A thin plate must swing on the pawl of a winch, and this is its hinge pin. Zero is the pawl's outer face.

- Pawl: hardened steel, 4.76 mm thick, with a 4.1 mm hole.
- On its face lies a shim, 0.5 mm thick with a 5.1 mm bore, and then the plate, 1.21 mm thick with a 5.2 mm hole.
- The plate swings through 48° and must never be pinched. It must not come off either.
- The frame's side is 4.8 mm out from zero, and the pawl floats 0.25 mm toward it.
- Behind the pawl there is 6.8 mm before the strap's edge.

A spring pulls on the plate with up to about 30 N. The joint is never taken apart. Salt water; 50,000 pins a year.

A plain rivet would clamp the plate as its tail is set. This one has a 5 mm shoulder, 2 mm long, which seats on the pawl. Shim and plate together are 1.71 mm thick, so 0.29 mm of play remains as long as the shoulder keeps its shape. A straight press would squash it: the finished tail has 28 mm² and the shoulder only 20 mm² of the same soft steel, so the shoulder would yield first, swell and jam the plate. The tail must be set by orbital riveting, which takes a fraction of the force, with the head on the anvil.

The 4 mm shank goes through the pawl. Its tail is upset behind to 6 mm across and 2 mm high, well short of the strap. In front, an 8 mm head, 1.2 mm thick, holds the plate on. Shoulder and head stand 3.2 mm out, which leaves over 1 mm to the frame even when the pawl floats outward.

The spring's 30 N is only about 2 MPa of shear in the shank, so strength doesn't matter and softness does. C10C is cold headed in two blows, zinc plated, and still upsets without cracking.

The part in CadQuery (millimetres):

```python
"""Pawl rivet. z = 0 is the pawl's face. The shoulder leaves the latch plate free when the tail is upset."""

import cadquery as cq

PAWL_T = 4.76
PEG_D = 4
PEG_SHOULDER_D = 5
PEG_SHOULDER_L = 2
PEG_HEAD_D = 8
PEG_HEAD_T = 1.2
upset = True

tail_d, tail_h = 1.5 * PEG_D, PEG_D / 2
peg = (
    cq.Workplane("XY")
    .circle(PEG_SHOULDER_D / 2)
    .extrude(PEG_SHOULDER_L)
    .faces(">Z")
    .workplane()
    .circle(PEG_HEAD_D / 2)
    .extrude(PEG_HEAD_T)
)
shank_l = PAWL_T + (0 if upset else tail_h * (tail_d / PEG_D) ** 2)
peg = peg.union(cq.Workplane("XY").circle(PEG_D / 2).extrude(-shank_l))
if upset:
    peg = peg.union(
        cq.Workplane("XY", origin=(0, 0, -PAWL_T - tail_h))
        .circle(tail_d / 2)
        .extrude(tail_h)
    )

result = peg
```
